Housing that joins a robot's elbow drive, forearm and three wrist motors. Datum: elbow axis along y, x forward, z up.
- Elbow reducer: face y −85, spigot Ø284 x 12, flange Ø330, sixteen M12 on Ø306. Its motor, coaxial: face y −35, pilot Ø110, four M8 on Ø145.
- Forearm: face x 145, axis at z 250, spigot Ø150, twelve M10 on Ø216, Ø8 pin at y 108.
- Wrist motors: face x 0, at (y, z) = (63, 334), (84, 187), (−75, 250); pilots and screws as the elbow motor's. Pinions up to Ø94 drive wheels up to Ø134 on the forearm's axis, x 29 to 105, in grease.
- Two Ø40 stop buffers with M8 studs, their axes 190 from the elbow axis, 26 kN each; seats at y −118, (x, z) = (−123, 153) and (95, 172). The lower arm's lug meets them 1.5° past the elbow's ends, −180° and 80°.
- Harness bracket at y −142, equipment box and outlet bracket at y 152, harness breakout and the cable cover's posts at z 403.
- Zero: Ø8 gauge pin along y at (x, z) = (−30, −171), and a notched mark plate on two M3 beside it.
- Elbow torque: 5,000 N m peak. Yearly: 200.

Two drive axes cross at right angles here, 250 apart, and three gear centres must hold. That calls for one stiff piece whose seats are all cut from the same datums. It is ductile iron, cast in sand round cores that form the gear room and the motor pockets.

- The gear room is 216 across in a drum of about 256, so its wall is 17 to 20 mm. The rear wall, which carries the three wrist motors, is 22.
- The elbow motor's register runs right through its wall, so it is finished in the same holding as the reducer's seat, in line within 0.04.
- The wrist motors' registers are placed within 0.08, because they set the gears' centre distances.
- The buffers stand on cast blocks that grow out of the reducer's disc, so 26 kN goes straight into the joint.
- The top pad for the cable cover is cored out to an even wall.
- A cast shroud, open to the rear, surrounds the elbow motor.

CAD program (build123d, mm):

```python
"""Elbow casing."""

import functools
import math
from collections import namedtuple
from build123d import *

Holes = namedtuple("Holes", "side level places d depth kind frame", defaults=["drill", Location()])  # drill, tap, port, ream, flat or mark
Seat = namedtuple("Seat", "side level centre steps cored", defaults=[0])  # steps: (diameter, level of its floor)
Key = namedtuple("Key", "width height length sunk")
Gear = namedtuple("Gear", "module teeth start end eased", defaults=[0])  # eased: extra thinning of the teeth
Motor = namedtuple("Motor", "square length flange pilot circle bolt shaft reach key end_screw brake rotor plug")
Buffer = namedtuple("Buffer", "d height stud reach")


def polar(radius, angles, centre=(0, 0)):
    return [(centre[0] + radius * math.cos(math.radians(a)), centre[1] + radius * math.sin(math.radians(a))) for a in angles]


def circle_of(count, radius, first=0, centre=(0, 0)):
    return polar(radius, [first + 360 * k / count for k in range(count)], centre)


def four(u, v, centre=(0, 0)):
    return [(centre[0] + a * u, centre[1] + b * v) for a, b in ((1, 1), (-1, 1), (-1, -1), (1, -1))]


def stepped(start, *steps):
    """A turned outline from (diameter, z at which it ends)."""
    ends = [start, *(z for _, z in steps)]
    return tuple((d / 2, z) for k, (d, _) in enumerate(steps) for z in ends[k:k + 2])


def behind(holes):
    """Through holes, seen from where they come out."""
    out = -1 if holes.side[0] == "-" else 1
    return holes._replace(side=("-" if out > 0 else "+") + holes.side[1], level=holes.level - out * holes.depth)


ELBOW_OFFSET = 250
RANGE = {"swivel": (-180, 180), "shoulder": (-90, 135), "elbow": (-180, 80), "roll": (-360, 360), "bend": (-125, 125), "twist": (-360, 360)}
DRAFT = 1.2
LEAD_IN = 0.5
EDGE_BREAK = 0.5
PITCH = {3: 0.5, 4: 0.7, 5: 0.8, 6: 1, 8: 1.25, 10: 1.5, 12: 1.75, 16: 2, 20: 2.5}
PORT = 10
PORT_PITCH = 1
PORT_THREAD = 11
ZERO_PIN = 8
MARK_THREAD = (3, 7, "tap")
MARK_REACH = 8


def mark_holes(level, centre, angle):
    """For a mark plate whose notch looks that way."""
    return Holes("+Y", level, circle_of(2, MARK_REACH, angle, centre), *MARK_THREAD)


POWER_PLUG = (28, 36, 44)
ELBOW_MOTOR = Motor(130, 213, 12, 110, 145, 8, 28, 60, Key(8, 7, 40, 4), 10, 54, 76, POWER_PLUG)
WRIST_MOTOR = Motor(130, 215, 12, 110, 145, 8, 22, 40, Key(6, 6, 25, 3.5), 8, 60, 64, POWER_PLUG)
ELBOW_PAD = (132, 24)
WRIST_PAD = (132, 14)


def motor_bolts(motor, centre=(0, 0)):
    return circle_of(4, motor.circle / 2, 45, centre)


OVERRUN = 1.5
ELBOW_BUFFER = Buffer(40, 30, 8, 12)
ELBOW_LUG, ELBOW_LUG_TOP, ELBOW_LUG_ANGLE = (-20, 20, 169, 211), -96, 125


def buffer_seat(lug_frame, side, face, root, level, radius, buffer, draft=0):
    """The stud's hole in a block whose face leans back from its root."""
    frame = lug_frame * Pos(face, root, radius) * Rot(0, 0, side * draft) * Pos(0, level - root) * Rot(0, -90 * side, 0)
    return Holes("+Z", 0, [(0, 0)], buffer.stud, buffer.reach + 3, "tap", frame)


RING_FACE = -50
MAIN_SPIGOT = 284
MAIN_FLANGE = 330
MAIN_FACE = -75
MOTOR_STAND = 50
MAIN_BOLTS = circle_of(16, 153, 11.25)
ARM_FACES = (RING_FACE + MAIN_FACE, -160)
ELBOW_ZERO, = polar(174, [-100])
CASING_FACE, CASING_FRONT, CASING_R, CASING_TOP, CASING_SIDES = ARM_FACES[1] - MAIN_FACE, 145, 128, 403, (-142, 152)
FOREARM_AXIS, FOREARM_SPIGOT = (0, ELBOW_OFFSET), 150
WRIST_MOTORS = {"roll": (63, 84), "bend": (84, -63), "twist": (-75, 0)}  # from the forearm's axis
WRIST_MOTOR_AT = [(y, ELBOW_OFFSET + z) for y, z in WRIST_MOTORS.values()]
CASING_DISC = [(0, CASING_FACE), (166, CASING_FACE), (166, -58, 6), (138, -45, 20), (0, -45)]
SHROUD = [(-140, -140, 139), (140, -140, 139), (140, 30, 200), (118, 110, 40), (132, 190), (0, 190), (0, 114), (-140, 114, 100)]
SHROUD_SIDE = [(-62, -150), (42, -150), (100, 60, 80), (100, 200), (-62, 200)]
SHROUD_ROOM = [(-200, -120), (120, -120, 119), (120, 88, 80), (-200, 88)]
TOP_POCKET, TOP_POCKET_ENDS = (-52, 56, 320, CASING_TOP - 21, 12), (24, 114)  # cores the top pad out to an even wall
FOREARM_BOLTS, FOREARM_PIN = circle_of(12, 108, 15), (108, 0)
COVER_POSTS, HARNESS_BRACKET_BOLTS = four(42, 62, (80, 4)), four(22, 45, (85, 255))
JUNCTION_BOLTS = [(111, -28), (111, 28)]
TRAY_BOLTS, OUTLET_BOLTS = four(30, 22, (80, 280)), [(62, 165), (62, 200)]
CASING_EARS = [(-108, 348), (-88, 362), (143, 345), (143, 372)]
ELBOW_STOPS = [(ELBOW_LUG_ANGLE - end + side * OVERRUN, side, side * (ELBOW_LUG[1] + ELBOW_BUFFER.height)) for end, side in zip(RANGE["elbow"], (1, -1))]
ELBOW_SEATS = [buffer_seat(Rot(0, angle, 0), side, face, CASING_FACE, -118, 190, ELBOW_BUFFER) for angle, side, face in ELBOW_STOPS]
CASING_PLUGS = [Holes("+Y", -45, polar(100, (0, 180, 270)), PORT, 23, "port"), Holes("+Z", CASING_TOP, [(70, 63)], PORT, 21, "port"),
                Holes("-X", 0, [(-35, 165)], PORT, 23, "port")]
CASING_CLAMPS = [Holes("+Y", -58, polar(188, (-81, -104)), 8.5, 24), Holes("-X", 2, CASING_EARS, 8.5, 18)]  # for the fixture
ELBOW_BORE = Seat("-Y", CASING_FACE, (0, 0), [(MAIN_SPIGOT, CASING_FACE + 14)], 276)
ELBOW_REGISTER = Seat("+Y", CASING_FACE + MOTOR_STAND, (0, 0), [(ELBOW_MOTOR.pilot, CASING_FACE + 17)], 102)
CASING_MARK, CASING_ZERO = mark_holes(-66, (0, -182), -90), Holes("-Y", CASING_FACE + 3, [ELBOW_ZERO], ZERO_PIN, 24, "ream")
CASING_CUTS = [*CASING_CLAMPS, CASING_MARK, ELBOW_BORE, ELBOW_REGISTER,
               Seat("+X", CASING_FRONT, FOREARM_AXIS, [(FOREARM_SPIGOT, 117)], 142),
               *(Seat("-X", 0, at, [(WRIST_MOTOR.pilot, 7)], 102) for at in WRIST_MOTOR_AT),
               Holes("-Y", CASING_FACE, MAIN_BOLTS, 12, 20, "tap"), Holes("+Y", CASING_FACE + MOTOR_STAND, motor_bolts(ELBOW_MOTOR), 8, 16, "tap"),
               Holes("+X", CASING_FRONT, [(u, ELBOW_OFFSET + v) for u, v in FOREARM_BOLTS], 10, 20, "tap"),
               Holes("-X", 0, [p for at in WRIST_MOTOR_AT for p in motor_bolts(WRIST_MOTOR, at)], 8, 15, "tap"),
               Holes("+Z", CASING_TOP, COVER_POSTS + JUNCTION_BOLTS, 6, 11, "tap"), Holes("-Y", CASING_SIDES[0], HARNESS_BRACKET_BOLTS, 8, 15, "tap"),
               Holes("+Y", CASING_SIDES[1], TRAY_BOLTS, 8, 15, "tap"), Holes("+Y", CASING_SIDES[1], OUTLET_BOLTS, 6, 11, "tap"),
               Holes("+X", CASING_FRONT, [(FOREARM_PIN[0], ELBOW_OFFSET)], 8, 10, "ream"), CASING_ZERO, *ELBOW_SEATS, *CASING_PLUGS]
CASING_RIMS = [("-Y", CASING_FACE), ("-X", 0), ("+X", CASING_FRONT)]
CASING_MOUTHS = [end for holes in (*CASING_CLAMPS, CASING_ZERO) for end in (holes, behind(holes))]
PINION = {"roll": Gear(2, 40, 87, 105), "bend": Gear(2, 45, 51, 69), "twist": Gear(2, 29, 29, 47)}
CUT, KEEP = Mode.SUBTRACT, Mode.INTERSECT


def point(axis, level, u, v):
    return {"X": Vector(level, u, v), "Y": Vector(u, level, v), "Z": Vector(u, v, level)}[axis[-1]]


def toward(side):
    return point(side, -1 if side[0] == "-" else 1, 0, 0)


def plane(axis, level):
    return {"X": Plane.YZ.offset(level), "Y": Plane.XZ.offset(-level), "Z": Plane.XY.offset(level)}[axis]


def outline(corners):
    """A polygon; a third number rounds that corner."""
    if sum(a[0] * b[1] - a[1] * b[0] for a, b in zip(corners, [*corners[1:], corners[0]])) < 0:
        corners = corners[::-1]
    with BuildSketch(mode=Mode.PRIVATE) as sketch:
        Polygon(*[c[:2] for c in corners], align=None)
        for u, v, radius in (c for c in corners if len(c) > 2):
            fillet(sketch.vertices().sort_by_distance((u, v, 0))[0], radius)
    return sketch.sketch


def oblong(u0, u1, v0, v1, radius=0):
    return outline([(*p, radius) if radius else p for p in ((u0, v0), (u1, v0), (u1, v1), (u0, v1))])


def square(size, centre=(0, 0), radius=0):
    return oblong(centre[0] - size / 2, centre[0] + size / 2, centre[1] - size / 2, centre[1] + size / 2, radius)


def pad(sizes, centre=(0, 0)):
    return square(sizes[0], centre, sizes[1])


def discs(d, places=((0, 0),)):
    with BuildSketch(mode=Mode.PRIVATE) as sketch:
        with Locations(*places):
            Circle(d / 2)
    return sketch.sketch


def prism(sketch, axis, start, end, mode=Mode.ADD, draft=0, edge=0):
    """Extrudes a sketch along an axis; edge rounds the rim of its far end."""
    way = point(axis, 1 if end > start else -1, 0, 0)
    faces = [f if f.normal_at().dot(way) > 0 else -f for f in (plane(axis, start) * sketch).faces()]
    with BuildPart(mode=Mode.PRIVATE) as feature:
        extrude(faces, abs(end - start), dir=way)
        if draft:
            walls = [f for f in feature.faces() if abs(f.normal_at().dot(way)) < 0.01]
            add(feature.solid().draft(walls, Plane(point(axis, start, 0, 0), z_dir=way), draft), mode=Mode.REPLACE)
        if edge:
            fillet(feature.edges().group_by(Axis((0, 0, 0), way))[-1], edge)
    return feature.part if mode == Mode.PRIVATE else add(feature.part, mode=mode)


def rod(d, axis, start, end, places=((0, 0),), mode=Mode.ADD, edge=0):
    return prism(discs(d, places), axis, start, end, mode, edge=edge)


def spun(corners, axis="Z", centre=(0, 0), mode=Mode.ADD):
    """Revolves (radius, level) corners about an axis."""
    origin, along, across = point(axis, 0, *centre), point(axis, 1, 0, 0), point(axis, 0, -1, 0)
    return revolve(Plane(origin, x_dir=across, z_dir=across.cross(along)) * outline(list(corners)), Axis(origin, along), mode=mode)


def blend(part, radius):
    """The casting fillet round the foot of the last feature."""
    foot = part.edges(Select.NEW)
    if foot and len(part.solids()) == 1:
        fillet(foot, radius)


def solid_of(line):
    return [(0, line[0][1]), *line, (0, line[-1][1])]


def machine(*cuts):
    """Cuts seats, each step with its lead-in, and holes; a tapped hole is drilled two pitches deeper."""
    cutters = []
    for cut in cuts:
        axis, out = cut.side[1], -1 if cut.side[0] == "-" else 1
        if isinstance(cut, Seat):
            line, top, centres, frame = [], cut.level, [cut.centre], Location()
            for d, floor in cut.steps:
                line += [(d / 2 + LEAD_IN, top), (d / 2, top - out * LEAD_IN), (d / 2, floor)]
                top = floor
        else:
            floor, centres, frame = cut.level - out * cut.depth, cut.places, cut.frame
            pilot = [(tap_drill(cut.d), floor - 2 * out * PITCH[cut.d])] if cut.kind == "tap" else []
            if cut.kind == "port":
                floor, pilot = cut.level - out * PORT_THREAD, [(PORT - PORT_PITCH, floor)]
            line = stepped(cut.level + out, (cut.d, floor), *pilot)
            if cut.kind == "mark":  # it ends in the drill's point
                line += ((0.1, floor - out * 0.3 * cut.d),)
        cutter = spun(solid_of(line), axis, mode=Mode.PRIVATE)
        cutters += [frame * Pos(point(axis, 0, *at)) * cutter for at in centres]
    if cutters:
        add(cutters, mode=CUT)


def countersink(*mouths):
    cutters = []
    for holes in mouths:
        floor = holes.level + (EDGE_BREAK + 1) * (1 if holes.side[0] == "-" else -1)
        cone = spun(solid_of([(holes.d / 2 + EDGE_BREAK, holes.level), (holes.d / 2 - 1, floor)]), holes.side[1], mode=Mode.PRIVATE)
        cutters += [Pos(point(holes.side, 0, *at)) * cone for at in holes.places]
    if cutters:
        add(cutters, mode=CUT)


def tap_drill(d):
    return round(d - PITCH[d] + 0.01, 1)


@functools.cache
def casing_skin():
    with BuildPart() as shroud:
        prism(outline(SHROUD), "Y", -60, 110)
        prism(outline(SHROUD_SIDE), "X", -150, 150, KEEP)
        rims = [e for f in shroud.faces() if f.normal_at().Y > 0.5 for e in f.edges()]
        fillet([e for e in rims if sum(e.is_same(o) for o in rims) == 1 and e.center().Z < 185 and not (abs(e.center().X) < 1 and e.center().Z > 114)], 9)
        prism(outline(SHROUD_ROOM), "Y", 120, -70, CUT)
        prism(oblong(20, 100, -30, 66, 14), "Z", 50, 126, CUT, edge=10)
        prism(outline([(8, 60), (-70, -61), (-200, -61), (-200, 120), (8, 120)]), "Z", -150, 0, CUT)
        prism(outline([(-45, 105), (-112, -61), (-200, -61), (-200, 105)]), "Z", 0, 120, CUT)
    with BuildPart() as skin:
        prism(discs(2 * CASING_R, [FOREARM_AXIS]), "X", 0, CASING_FRONT, draft=DRAFT)
        for at, length in zip(WRIST_MOTOR_AT, (124, 88, 66)):
            prism(pad(WRIST_PAD, at), "X", 0, 26, draft=DRAFT, edge=4)
            blend(skin, 5)
            prism(discs(124, [at]), "X", 0, length, draft=DRAFT, edge=10)
            blend(skin, 5)
        prism(oblong(-72, 80, 300, CASING_TOP, 6), "X", 4, 134, edge=4)
        blend(skin, 3)
        prism(oblong(CASING_SIDES[0], -60, 196, 314, 6), "X", 4, 122, edge=4)
        prism(oblong(60, CASING_SIDES[1], 244, 316, 6), "X", 4, 124, edge=4)
        blend(skin, 3)
        prism(oblong(90, CASING_SIDES[1], 152, 214, 6), "X", 4, 76, edge=4)
        for y, z in CASING_EARS:
            prism(oblong(min(y, 0) - 12, max(y, 0) + 8, z - 45, z + 12, 8), "X", 2, 20)
        for angle, side, face in ELBOW_STOPS:
            prism(Rot(0, 0, -angle) * oblong(face, side * 5, 160, 213), "Y", ELBOW_LUG_TOP + 2, -150, CUT)
            corner = [(face + 10, 212, 3), (face + 46, 164, 6)] if side > 0 else [(face - 46, 212)]  # the rear block clears the twist motor
            prism(Rot(0, 0, -angle) * outline([(face, 130), (face, 212), *corner, (face + side * 46, 105)]), "Y", -50, -140)
        rod(MAIN_FLANGE + 8, "Y", CASING_FACE, -150, mode=CUT)
        spun(CASING_DISC, "Y")
        add(shroud.part)
        prism(pad(ELBOW_PAD), "Y", -46, CASING_FACE + MOTOR_STAND)
        blend(skin, 5)
        for angle, half in ((-81, 13), (-104, 22)):  # lugs for the fixture's screws and the zero pin
            prism(Rot(0, 0, angle) * oblong(150, 202, -half, half, 5), "Y", CASING_FACE + 3, -58, edge=2)
        prism(oblong(-32, 26, -197, -150), "Y", CASING_FACE + 3, CASING_MARK.level)
    return skin.part


@functools.cache
def casing_room():
    with BuildPart() as room:
        spun([(0, 22), (108, 22, 6), (108, 118, 8), (71, 118), (71, CASING_FRONT + 1), (0, CASING_FRONT + 1)], "X", FOREARM_AXIS)
        for at, gear in zip(WRIST_MOTOR_AT, PINION.values()):
            rod(102, "X", -1, gear.end + 7, [at], edge=4)
        for end in TOP_POCKET_ENDS:
            prism(oblong(*TOP_POCKET), "X", sum(TOP_POCKET_ENDS) / 2, end, edge=8)
        spun(solid_of(stepped(CASING_FACE - 1, (276, CASING_FACE + 18), (ELBOW_REGISTER.cored, ELBOW_REGISTER.level + 1))), "Y")
    return room.part


def flats(part, side, level):
    """The flat faces that look toward a side at a level."""
    return [f for f in part.faces().filter_by(GeomType.PLANE)
            if f.normal_at().dot(toward(side)) > 0.9999 and abs((f.center() - point(side, level, 0, 0)).dot(toward(side))) < 0.001]


def seat_face(part, side, level):
    return max(flats(part, side, level), key=lambda f: f.area)


skin = casing_skin()
room = casing_room()
cuts = CASING_CUTS
rims = CASING_RIMS
mouths = CASING_MOUTHS

with BuildPart() as piece:
    add(skin)
    for side, level in rims:
        for edge in seat_face(skin, side, level).outer_wire().edges():  # a chamfer runs on through tangent edges; the foot of a wall gets none
            sharp = [e for e in seat_face(piece.part, side, level).edges() if e.distance_to(edge @ 0.5) < 0.01]
            if sharp and not skin.is_inside(edge @ 0.5 + toward(side), 0.1):
                chamfer(sharp, EDGE_BREAK)
    add(room, mode=CUT)
    machine(*cuts)
    countersink(*mouths)

result = piece.part
```
